- Joins the neck of a robot's welding torch to its breakaway mount, always at the same angle, and lets it be changed quickly.
- Datum: front face of the mount, 52 mm across.
- Mount: 22 mm bore, free to 17.7 mm deep, where an insulating liner begins. An M6 set screw enters from the side, 11.5 mm deep. On the opposite side, 14 mm from the axis, a reamed hole takes a 3 mm dowel.
- Neck: stainless tube, 16 mm outside with a 1 mm wall, starting 34 mm ahead of the face. It must be joined permanently and gas-tight.
- A 12 mm copper conductor in a 14 mm glass sleeve runs right through into the mount at 350 A. The holder must stay dead.
- Heat, spatter, small knocks. 400 a year.

Three diameters do most of the work. A shank of 21.95 mm, 17.5 mm long, plugs into the mount and stops just short of the liner. A 34 mm collar seats on the mount's face and sets the depth. A 14.2 mm bore lets the conductor through in its glass sleeve, which insulates it.

At the front, the bore opens to 16.1 mm for 20 mm. The neck tube stands on that step, with 0.05 mm a side for silver braze over π × 16 × 20 ≈ 1,000 mm².

For the angle, the collar has a reamed 3 mm hole at 14 mm radius, which takes the dowel. The set screw presses into a notch 6.2 mm wide and about 1 mm deep. It can't work out lengthwise, and any burr stays below the shank's surface, so the neck still pulls out.

C360 brass turns cleanly and takes braze well. The holder is brazed to the empty tube and nickel plated before the glass sleeve goes in, so the sleeve meets neither flame nor bath.

The model, in FreeCAD:

```python
"""Neck holder. The mount's front face lies at z = 256 (HOLDER_Z); the shank points to -z, the neck to +z."""

import math
import FreeCAD as App
import Part
from FreeCAD import Vector

DRILL_POINT = 140
HOLDER_Z = 256
NECK_DOWEL, NECK_SCREW_Z, NECK_FLAT = (-28 / 2, 0), 244.5, 10
NECK_HOLDER = [(14.2, 238.5), (21.95, 238.5, 0.5), (21.95, HOLDER_Z), (34, HOLDER_Z, 0.5), (34, 272, 1), (29, 274), (29, 296), (20, 310), (16.1, 310), (16.1, 290), (14.2, 290)]


def broken(profile):
    """A profile as (radius, z), with its chamfers worked out."""
    points, out = [Vector(d / 2, 0, z) for d, z, *_ in profile], []
    for k, (point, (_, _, *edge)) in enumerate(zip(points, profile)):
        near = (points[k - 1], points[(k + 1) % len(points)])
        out += [point + (other - point).normalize() * edge[0] for other in near] if edge else [point]
    return out


def turned(profile):
    points = broken(profile)
    face = Part.Face(Part.makePolygon(points + points[:1]))
    return face.revolve(Vector(0, 0, 0), Vector(0, 0, 1), 360)


def reamed_hole(d, depth):
    """A reamed hole toward +z, with the drilled hole that starts it."""
    drill, drilled = d - 0.2, depth + 1
    tip = drilled + drill / 2 / math.tan(math.radians(DRILL_POINT / 2))
    return turned([(0, -1), (d, -1), (d, depth), (drill, depth), (drill, drilled), (0, tip)])


neck_notch = Part.makeBox(3, 20, 6.2, Vector(NECK_FLAT, -10, NECK_SCREW_Z - 3.1))
neck_dowel_hole = reamed_hole(3, 5).translated(Vector(*NECK_DOWEL, HOLDER_Z))

result = turned(NECK_HOLDER).cut(neck_notch).cut(neck_dowel_hole)
Part.show(result)
```
